At each end of a pipette's tip-stripping bar, a sprung rod guides the bar and lifts it back. Two per instrument makes 6,000 a year.

Take heights from the top of the bar's boss, at rest. Below that face the bar, of glass-filled polypropylene, has a Ø2.2 through hole 6.3 mm long. The rod must hold there, yet come out at service. Above it, Ø2.6 holes in two plates guide the rod from 0.4 to 18.15 mm; at assembly the rods also line up these plates.

The return spring, Ø3.8 outside and Ø3.2 inside, stands on the upper plate and needs a fitted length of 10.5 mm. The bar moves down 6.0 mm, so the spring force reaches about 0.18 N/mm × (15 − 4.5) mm = 1.9 N.

Above the front rod, the battery lies 33 mm up. Some ethanol from wiping may reach the rods.

The rod is cold headed from 304 stainless wire, which bears ethanol and slides well in plastic guides. Forming the head takes 2.8 mm of the Ø2.5 wire, only 1.1 diameters, so it upsets easily.

The head is Ø4.2 × 1. It covers the Ø3.8 spring. Its underside lies at 18.15 + 10.5 = 28.65 mm, which sets the spring's fitted length, and its top stays 3.3 mm below the battery.

At Ø2.5 the shank has 0.05 mm of play a side in the guides, close enough to line up the plates, and 0.35 mm inside the spring.

The lower end steps down to Ø2.22, a press fit of 0.02 mm in the bar. The step seats on the boss, so every rod goes in equally deep. The tip is 6.3 mm long and ends flush with the far side of the hole, where a punch can drive it out. A small taper starts it in the hole.

CAD program (FreeCAD, mm):

```python
"""Ejector rod."""

import FreeCAD as App
import Part
from FreeCAD import Vector

PLATE_T = 2.5
MANIFOLD_Z = 27
BLOCK_T = 3.8
GASKET_T = 1.5
GASKET_SQUEEZE = 0.35
BEAD_H = 0.5
GASKET_GAP = GASKET_T - GASKET_SQUEEZE + BEAD_H
SEAT_Z = MANIFOLD_Z + PLATE_T
BLOCK_Z = SEAT_Z + GASKET_GAP
BLOCK_TOP = BLOCK_Z + BLOCK_T
RAIL_Z = (10.5, 19)
ROD_D = 2.5
ROD_TIP_D = 2.22
ROD_TIP = 6.3
ROD_HEAD_D = 4.2
ROD_HEAD = 1
ROD_Z = RAIL_Z[0] + ROD_TIP
SPRING_FITTED = 10.5
SPRING_TOP = BLOCK_TOP + SPRING_FITTED


def turned(*profile):
    """A solid of revolution about z from (radius, z) corners."""
    points = [Vector(x, 0, z) for x, z in profile]
    face = Part.Face(Part.makePolygon(points + points[:1]))
    return face.revolve(Vector(0, 0, 0), Vector(0, 0, 1), 360)


tip, r, head, seat = ROD_TIP_D / 2, ROD_D / 2, ROD_HEAD_D / 2, SPRING_TOP - ROD_Z

result = turned((0, -ROD_TIP), (tip - 0.2, -ROD_TIP), (tip, 0.3 - ROD_TIP), (tip, 0), (r, 0), (r, seat), (head, seat), (head, seat + ROD_HEAD), (0, seat + ROD_HEAD))
Part.show(result)
```
